An aluminium piston, 31.4 mm across, slides in a 32 mm bore at up to 267 mm/s, and this part keeps the two metals apart. It lies in a groove of the piston, 29 mm in diameter at the root and 20.2 mm wide, and has to be fitted from outside over the full piston diameter. The bore has two opposed keyways, each 6.1 mm wide, which it crosses. A load on the rod's tip presses it sideways with about 325 N, at worst in line with a keyway. The bore is greased at long intervals; 400 pieces a year.

The strip is a dry-running bearing that must open to get over the piston. I use a bearing grade of acetal filled with PTFE, turned from tube as a ring and then slit. The slit is 3 mm wide, so the ring springs open over the piston and closes in its groove with room to expand.

It is 31.92 mm outside, which gives 0.08 mm of play in the bore and carries the piston well clear of the wall. The 29 mm bore seats on the groove's root. At 20 mm wide it has 0.2 mm of side play.

With the keyway taken off the bearing width, the pressure is 325 / (20 × (31.9 − 6.1)) = 0.63 MPa, which is low for acetal. The leading outer edge has a 0.3 mm chamfer, so that the barrel slides on without shaving it.

The part in CadQuery (millimetres):

```python
"""Guide strip."""

import cadquery as cq

EDGE = 0.3
BORE = 32
STRIP_GROOVE_W = 20.2
STRIP_BORE = 29
STRIP_D, STRIP_W, STRIP_GAP = BORE - 0.08, STRIP_GROOVE_W - 0.2, 3

strip = (
    cq.Workplane("XY")
    .circle(STRIP_D / 2)
    .circle(STRIP_BORE / 2)
    .extrude(STRIP_W)
    .faces("<Z")
    .edges(cq.selectors.RadiusNthSelector(-1))
    .chamfer(EDGE)
)

gap = (
    cq.Workplane("XY")
    .center(-STRIP_D / 2, 0)
    .rect(STRIP_D / 2, STRIP_GAP)
    .extrude(STRIP_W)
)

result = strip.cut(gap)
```
